A small service lid on a robot's base is opened to change a battery and must seal again each time, to IP54.

- The lid is flat, 44 × 130 with corners rounded 5. It closes a 32 × 104 window in a flat painted plate.
- Four M4 screws stand at 13 across and 59 along from the middle.
- Round each screw lies a loose steel ring, 8 outside and 1.4 thick, which sets the gap between lid and plate and takes the screw's force.
- Neither the seal nor the rings may fall into the window when the lid comes off.

200 a year are needed.

The steel rings fix the gap at 1.4 mm, so the seal only has to be soft and somewhat thicker. Foam of 2 mm is squeezed by 30%, whatever torque the screws get.

It covers the whole land between lid and window: 6 mm wide along the sides and 13 at the ends, where the screws pass. The holes there are 7.6 for rings of 8, so the foam grips the rings and keeps them when the lid is lifted. Its adhesive side sticks to the plate, and the lid comes away clean.

For 200 a year the outline is laser-cut from sheet, which needs no die.

CAD program (CadQuery, mm):

```python
"""Lid gasket."""

import cadquery as cq

GASKET = 2
SPACER_D, SPACER_GRIP = {4: 8, 5: 10}, 0.4  # rings to DIN 988 that stick in the foam and take its screws' force
LID_SIZE = (44, 130)
WINDOW = (32, 104)
LID_SCREWS = [(x, y) for x in (-13, 13) for y in (-59, 59)]


def rounded(size, radius, thickness):
    return (
        cq.Workplane("XY")
        .box(*size, thickness, centered=(True, True, False))
        .edges("|Z")
        .fillet(radius)
    )


result = (
    rounded(LID_SIZE, 5, GASKET)
    .cut(rounded(WINDOW, 3, GASKET))
    .faces(">Z")
    .workplane(origin=(0, 0, 0))
    .pushPoints(LID_SCREWS)
    .hole(SPACER_D[4] - SPACER_GRIP)
)
```
